Keep chips and splashes out of a moving linear motor, and grease in: that is the job of this housing on the stator's rear end. Datum: the stator's rear end face, on its axis; sizes in mm.

- Stator: 47.9 across. Dimples on both sides, at axis height and 14 in from the end, take M2.5 × 6 set screws.
- Magnet rod: 28 across, passing through. Conducting rings close round it would cause drag.
- Wiper lip: snap-in, 28 × 36 × 5, for an ISO 6195 type A groove. It must be replaceable.
- Grease nipple: barbed, 5 across and 5 long, on top, feeding the space behind the lip.
- Connector block on top of the stator: 35 wide, underside 17 above the axis, beginning 3 in from the end.
- Behind: a fixed sleeve comes within 17 of the stator's end.
- Below: a fixed block allows a radius of 30.
- 150 a year.

Acetal does not conduct, so moving along the magnets causes no drag in it. It resists splashes and holds a barbed nipple. The housing is turned from bar, then milled and drilled.

At 58 mm across it stays 1 mm inside the radius allowed. It adds 14 mm to the stator, leaving 3 mm to the sleeve. Those 14 mm hold the lip's groove, 36 mm across and open to the outside, and a 31 mm grease chamber behind it. The nipple sits on a small flat and feeds the chamber through a 2.5 mm hole.

A 48 mm bore slides 24 mm onto the stator. The connector block is in the way on top, so everything higher than 16 mm above the axis is cut off from 2.5 mm inside the stator's end. That leaves 0.5 mm behind the block and 1 mm below it. The lower part keeps its full length and carries both set screws, at axis height, in a 5 mm wall.

CAD program (OpenSCAD, mm):

```openscad
// Rear wiper. z runs from its outer face toward the stator, whose rear end face lies at z = 14; y is up.

$fn = 192;

EDGE = 0.5;  // chamfer on outer edges, spigots and bores
MOUTH = 0.3;  // chamfer on the nipple's reamed hole
REAM_RUN_OUT = 2;
REAM_STOCK = 0.2;
BORE_D = 48;  // nominal size of the stator and of the bore that takes it
STATOR_LENGTH = 290;
STATOR_D = BORE_D - 0.1;
NECK_Z = 267;  // centre of the connector block, from the stator's front end
BOX_LENGTH = 40;
WIPER_D = 58;
WIPER_ADDS = 14;
WIPER_CHAMFER = 1.5;
REAR_WIPER_LENGTH = 38;
WIPER_BORE = STATOR_D + 0.1;
// ISO 6195 type A groove for a 28 rod
LIP_SEAT_D = 36;
LIP_MOUTH_D = 33.5;
LIP_SEAT_DEPTH = 7.5;
LIP_HEIGHT = 5;
GREASE_ROOM_D = 31;
GREASE_WAY_D = 2.5;
NIPPLE_Z = 10.5;
NIPPLE_D = 5;
NIPPLE_SHANK = 5;
NIPPLE_FACE_D = 8;
NIPPLE_FACE_Y = 28;
SET_SCREW = 2.5;
SET_SCREW_Z = 28;
NOTCH_Y = 16;
NOTCH_Z = WIPER_ADDS + STATOR_LENGTH - NECK_Z - BOX_LENGTH / 2 - 0.5;  // clears the connector block
eps = 0.01;


// Places a hole that enters at this point, in a face that looks along +y.
module facing_y(point) {
    translate(point) rotate([-90, 0, 0]) children();
}

module plain_hole(d, depth) {
    translate([0, 0, -depth]) cylinder(d = d, h = depth + eps);
}

module chamfered_hole(d, depth, lead = MOUTH) {
    plain_hole(d, depth);
    translate([0, 0, -lead])
        cylinder(r1 = d / 2, r2 = d / 2 + lead + eps, h = lead + eps);
}

// A solid of revolution about z, from [diameter, z] points.
module turned(points) {
    rotate_extrude() polygon([for (p = points) [p[0] / 2, p[1]]]);
}

// [diameter, z] points of a wiper housing, outside first.
function wiper_section(length) = [
    [WIPER_D - 2 * WIPER_CHAMFER, 0],
    [WIPER_D, WIPER_CHAMFER],
    [WIPER_D, length - EDGE],
    [WIPER_D - 2 * EDGE, length],
    [WIPER_BORE + 2 * EDGE, length],
    [WIPER_BORE, length - EDGE],
    [WIPER_BORE, WIPER_ADDS],
    [GREASE_ROOM_D, WIPER_ADDS],
    [GREASE_ROOM_D, LIP_SEAT_DEPTH],
    [LIP_SEAT_D, LIP_SEAT_DEPTH],
    [LIP_SEAT_D, LIP_SEAT_DEPTH - LIP_HEIGHT],
    [LIP_MOUTH_D, LIP_SEAT_DEPTH - LIP_HEIGHT],
    [LIP_MOUTH_D, EDGE],
    [LIP_MOUTH_D + 2 * EDGE, 0]
];


difference() {
    turned(wiper_section(REAR_WIPER_LENGTH));

    // grease nipple
    facing_y([0, WIPER_D / 2, NIPPLE_Z])
        plain_hole(NIPPLE_FACE_D, WIPER_D / 2 - NIPPLE_FACE_Y);
    facing_y([0, NIPPLE_FACE_Y, NIPPLE_Z]) {
        chamfered_hole(NIPPLE_D, NIPPLE_SHANK + EDGE);
        plain_hole(NIPPLE_D - REAM_STOCK, NIPPLE_SHANK + EDGE + REAM_RUN_OUT);
        plain_hole(GREASE_WAY_D, NIPPLE_FACE_Y);
    }

    // set screws
    translate([0, 0, SET_SCREW_Z]) rotate([0, 90, 0])
        cylinder(d = SET_SCREW, h = WIPER_D + 2 * eps, center = true);

    // notch
    translate([-WIPER_D / 2, NOTCH_Y, NOTCH_Z])
        cube([WIPER_D, WIPER_D, REAR_WIPER_LENGTH]);
}
```
